Three spur gears stand in a row in a robot wrist. The middle one is yours. It turns freely on a ball bearing, whose inner ring is fixed on a post.

Datum: the pocket's floor, heights upward.
- Outer gears: module 1.5, 20° pressure angle, with 36 and 24 teeth, 46.5 and 37.5 mm from the post. Their teeth lie from 9 to 19 mm.
- Bearing: 10 × 26 × 8 mm, from 9 to 17 mm. The outer ring's face is 2 mm wide.
- A neighbour's flange reaches under the gear, up to 4 mm.
- The bearing must not creep out of the gear in either direction.

Each mesh carries up to 330 N, and the direction reverses. Top speed is about 4,490 rpm, in grease. Backlash is limited to 0.06 mm in each pair. 300 a year.

Both centre distances give the same count: 62 − 36 = 26 teeth, and 50 − 24 = 26. The gear is 42 mm over the tips, with a 10 mm face like its mates.

An idler's teeth are bent both ways in every turn. At 330 N that is about 65 MPa at the root, which case-hardened 16MnCr5 takes easily. Between the 26 mm bore and the tooth roots there remain 4.6 mm, about three modules.

The bearing goes in from below. It stops at a lip, 2 mm thick and bored to 23 mm, which touches only the outer ring. A circlip holds it from the other side. Its groove needs metal below the teeth, so a 33 mm hub reaches down to 5.5 mm, 1.5 mm above the neighbour's flange.

The blank is turned and grooved, then hobbed and hardened. Grinding the bearing's seat makes it true to the teeth, and honing finishes the flanks.

The model, in CadQuery:

```python
"""Idler gear. Heights count from 64 mm below the pocket's floor."""

from math import acos, cos, degrees, pi, radians, sin, tan
import cadquery as cq

LEAD = 0.5  # lead-in chamfer
TIGHT = 0.01  # off a bore that a ring is pressed into
BACKLASH = 0.03
BORE_CIRCLIP = (1.2, 27.2, 1.3, 2.8)
BEARING = {"6000": (10, 26, 8)}


def snug(d):
    """The radius of a bore that a ring of this size is pressed into."""
    return (d - TIGHT) / 2


def polar(r, angle):
    return r * cos(radians(angle)), r * sin(radians(angle))


def flank(module, count, radius, backlash=BACKLASH):
    """Half the angle that a 20 degree involute tooth spans at a radius."""
    involute, base = lambda a: tan(a) - a, module * count / 2 * cos(radians(20))
    return degrees((pi * module / 2 - backlash) / (module * count) + involute(radians(20)) - involute(acos(min(base / radius, 1))))


def teeth(module, count, low, backlash=BACKLASH):
    """The outline of a spur gear, with a tooth on +x."""
    pitch = module * count / 2
    root, start, tip = pitch - 1.25 * module, max(pitch - 0.85 * module, pitch * cos(radians(20))), pitch + module
    half = lambda r: flank(module, count, r, backlash)
    foot = half(start) + degrees(0.3 * module / root)
    outline = cq.Workplane("XY", origin=(0, 0, low))
    for k in range(count):
        middle = 360 * k / count

        def on(r, way):
            return polar(r, middle + way * half(r))

        def fillet_middle(way):
            (a, b), (c, d) = on(root + 0.2 * module, way), polar(root + 0.1 * module, middle + way * foot)
            return a * 0.75 + c * 0.25, b * 0.75 + d * 0.25

        first = polar(root, middle - foot)
        outline = outline.lineTo(*first) if k else outline.moveTo(*first)
        outline = (
            outline.threePointArc(fillet_middle(-1), on(start, -1))
            .threePointArc(on((start + tip) / 2, -1), on(tip, -1))
            .lineTo(*on(tip, 1))
            .threePointArc(on((start + tip) / 2, 1), on(start, 1))
            .threePointArc(fillet_middle(1), polar(root, middle + foot))
        )
    return outline.close()


TRANSFER_MODULE, TRANSFER_TEETH, TRANSFER_Y, TRANSFER_T = 1.5, (36, 26, 24), 73, 10
CROSS_END = TRANSFER_Y + TRANSFER_T
IDLER_TOP = TRANSFER_Y + BEARING["6000"][2]
IDLER_GROOVE, IDLER_FOOT, IDLER_HUB = TRANSFER_Y - BORE_CIRCLIP[2], TRANSFER_Y - 3.5, 33  # its bearing lies between a lip and a circlip

hub = (
    cq.Workplane("XY", origin=(0, 0, IDLER_FOOT))
    .circle(IDLER_HUB / 2)
    .extrude(TRANSFER_Y - IDLER_FOOT)
    .faces("<Z")
    .chamfer(LEAD)
)

seat, groove, lip = snug(BEARING["6000"][1]), BORE_CIRCLIP[1] / 2, 11.5
bore = (
    cq.Workplane("XZ")
    .polyline([
        (0, IDLER_FOOT),
        (seat + LEAD, IDLER_FOOT),
        (seat, IDLER_FOOT + LEAD),
        (seat, IDLER_GROOVE),
        (groove, IDLER_GROOVE),
        (groove, TRANSFER_Y),
        (seat, TRANSFER_Y),
        (seat, IDLER_TOP),
        (lip, IDLER_TOP),
        (lip, CROSS_END - LEAD),
        (lip + LEAD, CROSS_END),
        (0, CROSS_END),
    ])
    .close()
    .revolve(360, (0, 0, 0), (0, 1, 0))
)

gear = teeth(TRANSFER_MODULE, TRANSFER_TEETH[1], TRANSFER_Y).extrude(TRANSFER_T).union(hub).cut(bore)

result = gear
```
